Measure the force at a press's tool: this body sits between ram and tool flange. Datum: the ram's end face, on the axis; angles from the plug.

- Ram: 65 across, bore 40, six M6 on a 50 circle at 30° and every 60°; 4 mm pin at radius 26, 180°, standing 5 proud.
- Tool flange: 65 across. Its boss, 25 across, stands 6.06 below it and ends in a pilot 12.96 x 2 with a 3 mm pin at radius 9.5, 0°. An M10 x 20 screw from below pulls it on. Holes of 11 in the flange give access to the ram's screws.
- Four gauges, 4.8 x 2.4, factor 2.1, and an M8 flange plug.
- Lid, glued into the body's mouth from below: 36.94 across and 2 deep, with a rim 39 x 1. It carries the bridge board.

At least 1 mV/V at 10 kN. Loads: 11 kN both ways, with 37 N m of tilt. A crash in push must not bend it permanently. Exposed in a dry hall. 300 a year.

Force enters at the centre and leaves at the rim, so a flat ring between the two can measure it. I turn the body from 42CrMo4 in one piece, harden it to 42 HRC, grind it and nickel plate it, all but the web's underside: the gauges are bonded to bare steel.

The web is 2.5 mm thick, between a 25 mm hub and a room 37 across below it. I estimate 320 MPa and about 540 microstrain at 10 kN, which gives 1.13 mV/V (2.1 x 540 x 10⁻⁶). The gauges lie on the web's underside, out of harm's way.

The hub ends at 26 and the rim at 32. With the flange's 6.06 mm boss a gap of 0.06 mm remains. It stays open under 11 kN with the tilt, and by estimate closes at about 27 kN in push. In pull there is no stop.

The ram's screws sink 14 mm into the rim. A spigot, 39.96 across, centres the body on the ram. A flat on the side seats the M8 plug, whose hole opens into the gauge room.

CAD program (build123d, mm):

```python
"""Tip transducer body. The rim is bolted to the ram; the hub carries the tool flange; the web between them measures. The rim's top is the stop against overload and tilt."""

import math
from build123d import *

UP = (Align.CENTER, Align.CENTER, Align.MIN)
DOWN = (Align.CENTER, Align.CENTER, Align.MAX)
EDGE = 0.5  # lead-in chamfer
SLIP = 0.04  # off a pilot's diameter
CLEAR = {4: 4.5, 6: 6.6, 8: 9, 10: 10.5}  # clearance holes
SINK = {4: (8, 4.4), 6: (11, 6.8)}  # counterbores: diameter, depth
SIX = [60 * k for k in range(6)]
SIX_BETWEEN = [a + 30 for a in SIX]
PIN_D = 4
PIN_L = 10
PIN_ROOM = 1
PIN_DEPTH = PIN_L / 2 + PIN_ROOM
TIP_SIDE = -60  # the plug's angle on the press; in this program the plug lies at 0
RIM_H = 17
NUT_D = 40
RAM_D, TOOL_CIRCLE = 65, 50
RAM_PIN_R = 26
TIP_PIN_SIDE = TIP_SIDE + 180
TIP_H = 32
TIP_PLUG_Z, TIP_PLUG_SEAT, TIP_PLUG_SEAT_D, TIP_PLUG_THREAD = 9.5, 29.5, 16, 8
TIP_ROOM_D, TIP_ROOM_R, TIP_HUB_D, TIP_GROOVE_D, TIP_HUB_TOP, TIP_PILOT_H = 37, 0.8, 25, 36, 26, 3
TIP_WEB_Z, TIP_WEB_T, TIP_WEB_R = 16, 2.5, 1.5  # 320 MPa at 10 kN; with 60 N m of tilt on top the tool flange lands on the rim, which takes the rest
TIP_SINK_Z = 18
HUB_PIN_D = 3
HUB_PIN_R = 9.5
HUB_PIN_DEPTH = 5
BOSS_PILOT_D = 13
BOSS_PILOT_H = 2
TIP_OUTSIDE = [(NUT_D - SLIP, -TIP_PILOT_H, 0.3), (NUT_D - SLIP, 0), (RAM_D, 0, 0.3), (RAM_D, TIP_H, EDGE)]
TIP_INSIDE = [(TIP_ROOM_D, -TIP_PILOT_H, 0.3), (TIP_ROOM_D, TIP_WEB_Z), (CLEAR[10], TIP_WEB_Z), (CLEAR[10], TIP_HUB_TOP - BOSS_PILOT_H - 0.5), (BOSS_PILOT_D, TIP_HUB_TOP - BOSS_PILOT_H - 0.5),
              (BOSS_PILOT_D, TIP_HUB_TOP, EDGE), (TIP_GROOVE_D, TIP_HUB_TOP), (TIP_GROOVE_D, TIP_H)]


def polar(r, angle):
    return r * math.cos(math.radians(angle)), r * math.sin(math.radians(angle))


def circle_of(d, angles):
    return [polar(d / 2, a) for a in angles]


def at_height(points, z):
    return [(x, y, z) for x, y in points]


def from_below(points, z):
    return [Location((x, y, z), (180, 0, 0)) for x, y in points]


def radial(r, angle, z):
    """A place on a round wall, with its z axis pointing outward."""
    return Rot(0, 0, angle) * Pos(r, 0, z) * Rot(0, 90, 0)


def broken(corners):
    """The closed outline (radius, z) through these corners, with their chamfers."""
    points, outline = [(c[0] / 2, c[1]) for c in corners], []
    for k, (p, corner) in enumerate(zip(points, corners)):
        for q in (points[k - 1], points[(k + 1) % len(points)]) if len(corner) > 2 else ():
            share = corner[2] / math.dist(p, q)
            outline.append((p[0] + (q[0] - p[0]) * share, p[1] + (q[1] - p[1]) * share))
        if len(corner) == 2:
            outline.append(p)
    return outline


def half_section(outside, inside=None):
    inside = inside or [(0, outside[0][1]), (0, outside[-1][1])]
    with BuildSketch(Plane.XZ) as section:
        Polygon(*broken(outside + inside[::-1]), align=None)
    return section.sketch


def ring_groove(outside, inside, floor, way, radius):
    """The section of a groove that opens from its floor upward (way 1) or downward (-1)."""
    with BuildSketch(Plane.XZ) as section:
        with Locations(((outside + inside) / 4, floor + way * RIM_H / 2)):
            RectangleRounded((outside - inside) / 2, RIM_H, radius)
    return section.sketch


BODY_TIP_PIN, HUB_PIN = polar(RAM_PIN_R, TIP_PIN_SIDE - TIP_SIDE), (HUB_PIN_R, 0)

with BuildPart() as body:
    revolve(half_section(TIP_OUTSIDE, TIP_INSIDE), Axis.Z)
    fillet(body.edges().filter_by_position(Axis.Z, TIP_WEB_Z - 0.1, TIP_WEB_Z + 0.1).filter_by(GeomType.CIRCLE).sort_by(SortBy.RADIUS)[-1], TIP_ROOM_R)
    revolve(ring_groove(TIP_GROOVE_D, TIP_HUB_D, TIP_WEB_Z + TIP_WEB_T, 1, TIP_WEB_R), Axis.Z, mode=Mode.SUBTRACT)
    with Locations(*at_height(circle_of(TOOL_CIRCLE, SIX_BETWEEN), TIP_H)):
        CounterBoreHole(CLEAR[6] / 2, SINK[6][0] / 2, TIP_H - TIP_SINK_Z)
    with Locations((*HUB_PIN, TIP_HUB_TOP)):
        Hole(HUB_PIN_D / 2, HUB_PIN_DEPTH)
    with Locations(*from_below([BODY_TIP_PIN], 0)):
        Hole(PIN_D / 2, PIN_DEPTH)
    with Locations(radial(TIP_PLUG_SEAT, 0, TIP_PLUG_Z)):
        Cylinder(TIP_PLUG_SEAT_D / 2, RAM_D, align=UP, mode=Mode.SUBTRACT)
        Cylinder(TIP_PLUG_THREAD / 2, TIP_PLUG_SEAT - TIP_ROOM_D / 2 + 1, align=DOWN, mode=Mode.SUBTRACT)

result = body.part
```
